Between a barrow's frame and its axle we need a bracket on each side. Datum: the centre of the axle tube where the bracket meets it.

The axle tube is steel, 26.9 mm in diameter, and runs sideways. Above it a 32 mm round frame tube runs level, fore and aft, with its lowest line 77 mm above the datum. That tube is straight from 190 mm behind the datum to 70 mm ahead of it. The tyre's inner face is 97 mm outboard.

The wheel pushes up with 1,060 N, and on a cross slope adds about 80 N sideways. Kerbs push it backwards as well. The bracket also has to set the height of the axle tube while the frame is put together. It is exposed to mud and hosing. 4,000 a year.

The wheel's load pushes the axle tube up towards the frame, so a plate standing between them works in compression and needs no ring round the tube. I cut a half-round saddle in its lower edge, which sits over the top of the tube and locates it for welding.

The plate is S235, 5 mm thick. The saddle bears on 26.9 × 5 = 134 mm², about 8 MPa. Sideways, 80 N at 77 mm bends the top edge by 6 Nm, about 13 MPa. The overhung wheel also bends the tube, and the plate with it; a load test must check that.

It widens from 50 mm at the saddle to 110 mm at the frame tube. The long edge gives a long weld against kerb knocks, which try to swing the axle backwards, and fits within the straight run. Being flat, it is simply laser cut and deburred, and then galvanised with the frame. Nothing in it can trap water.

The model, in CadQuery:

```python
"""Axle bracket. A plate that saddles the axle tube at the origin; its long edge, toward +y, is welded along the underside of the rail."""

import cadquery as cq

TUBE = 32
FLOOR_Z = 314
BAR_T = 6
AXLE_TUBE_D = 26.9
AXLE_TUBE_WALL = 2.6
AXLE_Y = 590
AXLE_D = 20
BRACKET_L, BRACKET_FOOT, BRACKET_T = 110, 50, 5
TYRE_D = 400
Z = cq.Vector(0, 0, 1)
DECK_Z = FLOOR_Z - BAR_T - TUBE / 2
AXLE = cq.Vector(0, AXLE_Y, TYRE_D / 2)
AXLE_TUBE = AXLE - Z * ((AXLE_TUBE_D - AXLE_D) / 2 - AXLE_TUBE_WALL)

top = DECK_Z - TUBE / 2 - AXLE_TUBE.z
result = (
    cq.Workplane("XY")
    .polyline([(BRACKET_FOOT / 2, 0), (BRACKET_L / 2, top), (-BRACKET_L / 2, top), (-BRACKET_FOOT / 2, 0)])
    .close()
    .extrude(BRACKET_T)
    .faces(">Z")
    .workplane(origin=(0, 0, 0))
    .hole(AXLE_TUBE_D)
)
```
